Two ring-shaped electromagnets face each other, with the thrust disc of a levitated shaft spinning between them. A spacer must hold them apart. Take the upper magnet's pole face as datum.

- Disc: steel, 82 mm diameter, 8 mm thick, 25,000 rpm. With the shaft centred, it needs a 0.4 mm gap to each pole face.
- Play: the shaft can move 0.15 mm sideways.
- Magnets: mild-steel yokes, 104 mm outside diameter. Six M4 screws on a 94.4 mm circle run from the lower yoke into the upper one.
- Each magnet's flux must return to its own yoke, not through the other one.
- Upside down, the lower magnet pulls with 108 N, the rotor's weight, which presses its yoke against the spacer.
- Leads run past the outside at radius 54.5 mm; stay within 53.5 mm.
- Surroundings: nitrogen under vacuum.
- Quantity: 1,500 a year.

The height is what matters in this spacer: 8 mm of disc plus two gaps of 0.4 mm makes 8.8 mm. An error in it goes straight into the gaps, so the ring is turned to that height with two flat faces.

It touches both yokes. In mild steel it would lead one magnet's flux back through the other yoke, which would then pull the disc the wrong way. Stainless steel 304 is practically non-magnetic and needs no plating in nitrogen.

The 85 mm bore leaves 1.5 mm round the disc, ten times the shaft's sideways play. The outside matches the yokes at 104 mm and stays clear of the leads. That makes the wall 9.5 mm wide, with the six 4.5 mm screw holes near its middle and about 2.5 mm of metal on either side of each. The screws clamp through the ring itself, so they do not bend the yokes and alter the gaps.

CAD program (FreeCAD, mm):

```python
"""Yoke ring. It stands on the lower magnet's pole face at z = 0; the datum, the upper magnet's pole face, is at z = 8.8."""

import math

import FreeCAD as App
import Part
from FreeCAD import Vector

UP = Vector(0, 0, 1)


def polar(r, angle, z=0):
    return Vector(r * math.cos(math.radians(angle)), r * math.sin(math.radians(angle)), z)


def circle_of(n, r, z, start=0):
    return [polar(r, start + 360 * k / n, z) for k in range(n)]


def ring(inner, outer, height, edge=0.4):
    body = Part.makeCylinder(outer, height).cut(Part.makeCylinder(inner, height))
    rims = [e for e in body.Edges if isinstance(e.Curve, Part.Circle)]
    return body.makeChamfer(edge, rims)


MAGNET_GAP = 0.4
DISC_R = 41
DISC_T = 8
YOKE_R = 52
YOKE_SCREWS = (6, 47.2)
YOKE_RING = ring(DISC_R + 1.5, YOKE_R, DISC_T + 2 * MAGNET_GAP)
YOKE_RING_HOLES = [Part.makeCylinder(4.5 / 2, DISC_T + 2, p, UP) for p in circle_of(*YOKE_SCREWS, 0, 30)]

result = YOKE_RING.cut(YOKE_RING_HOLES)
Part.show(result)
```
